This shaft carries drive from a gear to a track sprocket in a toy racer, at up to 356 rpm and 0.166 N·m when stalled; two go into each vehicle, 60,000 a year. Measured outward from the vehicle's middle, the gear lies at 20.2 to 34.9 mm and grips near 24 mm, the sprocket's hub lies at 56.1 to 63.9 mm with a 3.8 mm bush on either side, and all of these have cross-shaped holes 4.76 mm across with 1.8 mm arms. The shaft turns dry in 4.9 mm round holes of ABS beams at 44.1 to 51.9 mm and 68.1 to 75.9 mm, must stay between 19 and 75.9 mm, and is pushed in by hand from outside.

Acetal slides well on dry ABS, and a moulded cross needs no machining or keys. The section is 4.8 mm across with 1.84 mm arms, so it is 0.04 mm tight in the hubs and still turns in the round holes.

Taken as thin strips, the cross has a torsion constant of about 16 mm⁴. Stall then gives 166 × 1.84 / 16 = 19 N/mm² in shear. With a shear modulus of 1,000 N/mm², the 30 mm between gear and sprocket wind up at stall by 166 × 30 / (1,000 × 16) = 0.31 rad, or 18°. I accept that, as nothing here depends on the sprocket's exact angle.

The shaft is 55.3 mm long. One end is 0.5 mm short, which leaves room for the gate mark. Both ends taper to lead through six pieces in turn. It is moulded lying down, with two arms along the mould's opening direction.

The part in CadQuery (millimetres):

```python
"""Axle 7, along z. Its origin lies 48 mm outward from the vehicle's middle, and either end may point outward."""

import cadquery as cq

GRID = 8
AXLE_D = 4.8
AXLE = (AXLE_D, 1.84)
GATE_ROOM = 0.5  # the axle is short by this at its gate, which leaves room for the vestige
END_PLAY = 0.1  # by which each face stays inside its cell of the grid


def cross_bar(size, length):
    """A bar with the section of a cross axle, its arms still square at their tips."""
    diameter, arm = size
    return (
        cq.Workplane("XY")
        .box(diameter, arm, length)
        .union(cq.Workplane("XY").box(arm, diameter, length))
    )


holes = 7

top = GRID * holes / 2 - END_PLAY
foot = GATE_ROOM - top

round_bar = (
    cq.Workplane("XY", origin=(0, 0, foot))
    .circle(AXLE_D / 2)
    .extrude(top - foot)
    .faces("|Z")
    .edges()
    .chamfer(AXLE_D / 2 - 2)  # lead-in
)

result = cross_bar(AXLE, 2 * top).intersect(round_bar)
```
